The door of a control cabinet hangs on two hinges that are screwed to a thin side wall. Left alone, the wall would buckle when somebody leans on the open door. Stiffen it from inside and give the screws a thread.

- Cabinet: welded from 2 mm steel sheet, 846 mm high inside between roof and floor.
- Hinge screws: M4, in pairs 30 mm apart, the pairs centred 200 mm above and below mid-height, 36 mm behind the cabinet's front edge.
- Behind that line, an earth boss on the same wall, 120 mm below mid-height, begins 48 mm from the front edge, and a fan 74 mm from it.
- Door: 10 kg, 624 mm wide. Allow 200 N on its free edge. That puts about 390 N on each hinge, in opposite directions.
- Indoors; finished with the cabinet.
- Needed: 12 a year.

The roof and floor are stiff in their own planes and the side wall isn't, so the load should go to them. A bar over the full 846 mm, welded to wall, roof and floor, does that.

As a beam between its ends it sees two opposite forces of 390 N, 400 mm apart. The end reactions are 184 N and the greatest moment about 41 N m. A 15 mm square bar, less the width of a 4 mm hole, has 412 mm³ of section modulus and works at about 100 MPa, which S235 carries.

The same 15 mm takes M4 threads 8 mm deep, twice the screw's diameter, without breaking through. Centred on the screw line, the bar ends 43.5 mm behind the front edge and stays 4.5 mm clear of the earth boss and 30 mm clear of the fan.

Square bar needs only sawing and four tapped holes.

The part in FreeCAD (millimetres):

```python
"""Hinge bar. Takes the open door's leverage from the hinges to the cabinet's roof and floor.

Drawn lying down: its height runs along y, with mid-height at y = 0. The face at z = 0 goes against the side wall.
The screw line, 36 behind the cabinet's front edge, is x = 0.
"""

import FreeCAD as App
import Part
from FreeCAD import Vector

PITCH = {4: 0.7, 5: 0.8, 6: 1, 8: 1.25, 10: 1.5, 12: 1.75, 16: 2, 20: 2.5}  # ISO 261
CORE = {4: 3.3, 5: 4.2, 6: 5, 8: 6.8, 10: 8.5, 12: 10.2, 16: 14, 20: 17.5}
CABINET = dict(h=850, t=2)
HINGE = dict(y=200, screws=30, bar=15)
PZ = Vector(0, 0, 1)
BOTH = (1, -1)

HINGE_SCREW_Y = [i * HINGE["y"] + j * HINGE["screws"] / 2 for i in BOTH for j in BOTH]


def drill(shape, points, out, d, depth):
    """Holes from points on a face that looks along out."""
    return shape.cut([Part.makeCylinder(d / 2, depth, point, out * -1) for point in points])


def tap_blind(shape, points, out, d, depth):
    shape = drill(shape, points, out, d, depth)
    return drill(shape, points, out, CORE[d], depth + 3 * PITCH[d])


width = HINGE["bar"]
length = CABINET["h"] - 2 * CABINET["t"]
bar = Part.makeBox(width, length, width, Vector(-width / 2, -length / 2, -width))
bar = tap_blind(bar, [Vector(0, y, 0) for y in HINGE_SCREW_Y], PZ, 4, 8)

result = bar
Part.show(result)
```
